The part closes the left end of a hollow beam and stops a runaway carriage. Datum: the beam's end face, at its front guide surface (y = 0, rear positive) and midway between its two guide rails (z = 0).

- Beam end: y 0 to 73, z -45 to 54; a front lip 14 mm thick goes down to -52. The rear wall, 5 mm thick, is open between z -30 and 30 for a motor. M4 threads at y 7, z ±42.
- Two buffers with M4 studs, on the carriage side, at y -28, z ±24. Together they push outwards with up to 1,000 N.
- Front cover: inner face at y -43.8; beyond z ±35 it leans back by 9 mm in 20. Its M3 screws enter from the front at z ±28, 4 mm outside the beam's end.
- An outer cap, held by M3 screws at y -37, z -14 and 26. From z 48 up it folds inwards over the plate at 45 degrees.
- A column under the beam: its top is at z -56 and reaches 3 mm outside the beam's end.

200 a year, indoors.

The buffers push well in front of the beam, while the only threads are in its front wall. So the plate has to work as a lever. It reaches back to y = 73 and bears on the beam's rear edge, above and below the motor's opening, 66 mm behind the screws. 1,000 N at the buffers then pulls each M4 screw with about 770 N.

Bending is greatest at the screws: 1,000 N x 35 mm. With 8 mm thickness and the countersinks taken off the width, that gives about 40 MPa, low for 6061-T6. The 8 mm also puts the cover's M3 threads in the middle of the front edge.

The outline follows the front cover, with its upper and lower front corners cut back to clear the leaning parts, by 0.3 mm at the bends and about 1 mm at the plate's top and bottom. The beam screws are countersunk, so the outer cap lies flat. The plate is milled from both sides, and the edge threads are made in a jig.

The upper thread for the outer cap is at z 20, not at the brief's 26. At 26 it would run into the upper one for the front cover (z 28): their axes would pass 2 mm apart, and each is 3 mm wide. At z 20 there are 5 mm between the two threads. The cap's designer is asked to move the cap's upper hole down by 6 mm to match.

The part in build123d (millimetres):

```python
"""X end plate left."""

from build123d import *

def pm(half, middle=0):
    """The two values that lie half to each side of middle."""
    return (middle - half, middle + half)


def grid(first, second):
    return [(a, b) for a in first for b in second]


SHEET = 1.2
CLEAR = {3: 3.4, 4: 4.5, 5: 5.5, 6: 6.6, 8: 9}
BLOCK_H = 24
BUMPER_X = -24
X_END = 495
X_END_T = 8
CORE_D = 73
X_CARRIAGE_T = 8
X_END_SCREWS = grid([7], pm(42))
BEAM_FRONT = -45
X_FRONT_SCREWS, X_CAP_SCREWS = grid(pm(X_END + X_END_T / 2), pm(28)), grid([-37], (-14, 20))  # the upper cap screw stays 5 clear of the front cover's thread
CUT = Mode.SUBTRACT
WAYS = {"+x": (1, 0, 0), "-x": (-1, 0, 0), "+y": (0, 1, 0), "-y": (0, -1, 0), "+z": (0, 0, 1), "-z": (0, 0, -1)}
TURNS = {"+x": (0, 90, 0), "-x": (0, -90, 0), "+y": (-90, 0, 0), "-y": (90, 0, 0), "+z": (0, 0, 0), "-z": (180, 0, 0)}


def spots(way, level, points):
    """Places on the face at level that looks that way; points are the two other coordinates."""
    k = "xyz".index(way[1])
    return [Location((*p[:k], level, *p[k:]), TURNS[way]) for p in points]


def outline(points):
    """A sketch through points (a, b) or (a, b, corner radius)."""
    with BuildSketch() as sketch:
        with BuildLine():
            Polyline(*[p[:2] for p in points], close=True)
        make_face()
        for a, b, radius in (p for p in points if len(p) > 2):
            fillet(sketch.vertices().sort_by_distance((a, b, 0))[0], radius)
    return sketch.sketch


def prism(axis, span, sketch, mode=Mode.ADD):
    """Extrudes a sketch, drawn in the two other coordinates, over span along an axis."""
    low = min(span)
    plane = {"x": Plane.YZ.offset(low), "y": Plane.XZ.offset(-low), "z": Plane.XY.offset(low)}[axis]
    extrude(plane * sketch, amount=max(span) - low, dir=WAYS["+" + axis], mode=mode)


def drill(way, level, points, d, depth):
    with Locations(*spots(way, level, points)):
        Cylinder(d / 2, depth, align=(Align.CENTER, Align.CENTER, Align.MAX), mode=CUT)


def cone(way, level, points, d, mouth):
    with Locations(*spots(way, level, points)):
        Cone(d / 2, mouth / 2, (mouth - d) / 2, align=(Align.CENTER, Align.CENTER, Align.MAX), mode=CUT)


def countersink(way, level, points, size, depth):
    """Clearance holes for ISO 10642 screws."""
    drill(way, level, points, CLEAR[size], depth)
    cone(way, level, points, CLEAR[size], 2.24 * size)


X_BUMPERS = grid([-BLOCK_H - X_CARRIAGE_T / 2], pm(BUMPER_X))


def x_end_plate():
    front = BEAM_FRONT + SHEET
    with BuildPart() as plate:
        prism("x", (0, X_END_T), outline([(front, 34), (front, -34), (front + 10, -54), (CORE_D, -54), (CORE_D, 48), (front + 7, 48)]))
        countersink("+x", X_END_T, X_END_SCREWS, 4, X_END_T)
        drill("+x", X_END_T, X_CAP_SCREWS, 3, X_END_T)
        drill("+x", X_END_T, X_BUMPERS, 4, X_END_T)
        drill("-y", front, [(x - X_END, z) for x, z in X_FRONT_SCREWS if x > 0], 3, 8)
    return plate.part


with BuildPart() as plate:
    mirror(x_end_plate(), Plane.YZ)

result = plate.part
```
